This line carries metered oil from a distributor to a guideway port in the same machine face. Take the port's mouth in that face as datum. The distributor's outlet lies 33 mm higher, 10 mm to one side and 16 mm further out. Both openings point straight out of the face and have compression fittings for 4 mm tube: the tube seats 3 mm beyond each mouth, and the fitting's nut ends 12 mm beyond it. Another pipe crosses in front, 42 mm from the face. Oil comes in pulses at up to 15 bar. Both ends ride on the same casting, so nothing flexes in use. Two per machine, 400 a year.

Both ends face the same way, so the line is a flat U. I bend it from soft copper tube, 4 mm outside with a 0.75 mm wall: it bends cold and a ferrule bites into it well. At 15 bar the wall sees 1.5 x 1.25 / 0.75 = 2.5 MPa.

The legs are √(33² + 10²) = 34.5 mm apart. The tube's centreline turns back 38 mm from the face, so its outside reaches 40 mm and clears the crossing pipe by 2 mm. From there one leg is 19 mm long, to the distributor, and the other 35 mm, to the port.

Both bends have a radius of 8 mm, twice the tube's diameter. On the short leg the bend starts 2 mm beyond the fitting's nut, so the ferrule grips straight tube.

The part in build123d (millimetres):

```python
"""Way oil tube. The origin is the centre of its end in the distributor's fitting, 19 mm out from the machine face; z points out of the face, and x runs across to the port's leg."""

from math import hypot
from build123d import *

WAY_Z = 195
SADDLE_X = 80
SADDLE_L = 700
NOSE = 15
NOSE_X = SADDLE_L + NOSE
SCREW_Z = WAY_Z
NUT_FLANGE = 93
NUT_FLANGE_T = 15
BRACKET_X = 475
BRACKET_L = 120
NUT_X = SADDLE_X + BRACKET_X + BRACKET_L
OIL_Y = 82
OIL_Z = 225
SIDE_OIL_Y = 138
SIDE_OIL_Z = 187
KEEPER_OIL_Y = 149
KEEPER_OIL_Z = 200
GUIDE_PORTS = {"way": (OIL_Y, OIL_Z), "side": (SIDE_OIL_Y, SIDE_OIL_Z), "keeper": (KEEPER_OIL_Y, KEEPER_OIL_Z)}
METER_Y = 72
METER_Z = 258
METER_T = 16
METER_PITCH = 18
METER_PORT_YS = [METER_Y + k * METER_PITCH for k in range(-2, 3)]  # the distributor's five ports; this tube starts at the third
LINK_SPAN = METER_PORT_YS[0] + METER_PORT_YS[1]
ELBOW_H, ELBOW_SEAT = 5.5, 8
ELBOW_X, ELBOW_Z = NUT_X + NUT_FLANGE_T / 2, SCREW_Z + NUT_FLANGE / 2 + ELBOW_H
TUBE_D, TUBE_WALL, TUBE_R, TUBE_SEAT, TUBE_OUT, SUPPLY_OUT = 4, 0.75, 8, 3, 38, 44
TUBE_RUNS = {kind: (start, y - start, z - METER_Z) for start, (kind, (y, z)) in zip(METER_PORT_YS[2:], GUIDE_PORTS.items())}
TUBES = {  # first leg, span, second leg
    **{kind: (TUBE_OUT - METER_T - TUBE_SEAT, hypot(dy, dz), TUBE_OUT - TUBE_SEAT) for kind, (_, dy, dz) in TUBE_RUNS.items()},
    "nut": (TUBE_OUT - METER_T - TUBE_SEAT, hypot(METER_PORT_YS[0], METER_Z - ELBOW_Z), TUBE_OUT + SADDLE_X + NOSE_X - ELBOW_X - ELBOW_SEAT),
    "supply": (SUPPLY_OUT - METER_T - TUBE_SEAT, LINK_SPAN, SUPPLY_OUT - TUBE_SEAT),
    "link": (SUPPLY_OUT - METER_T - TUBE_SEAT, LINK_SPAN, SUPPLY_OUT - METER_T - TUBE_SEAT),
}


def make_oil_tube(kind):
    first, span, second = TUBES[kind]
    with BuildPart() as tube:
        with BuildLine(Plane.XZ):
            FilletPolyline((0, 0), (0, first), (span, first), (span, first - second), radius=TUBE_R)
        with BuildSketch():
            Circle(TUBE_D / 2)
            Circle(TUBE_D / 2 - TUBE_WALL, mode=Mode.SUBTRACT)
        sweep()
    return tube.part


result = [make_oil_tube(kind) for kind in TUBES if kind == 'way'][0]
```
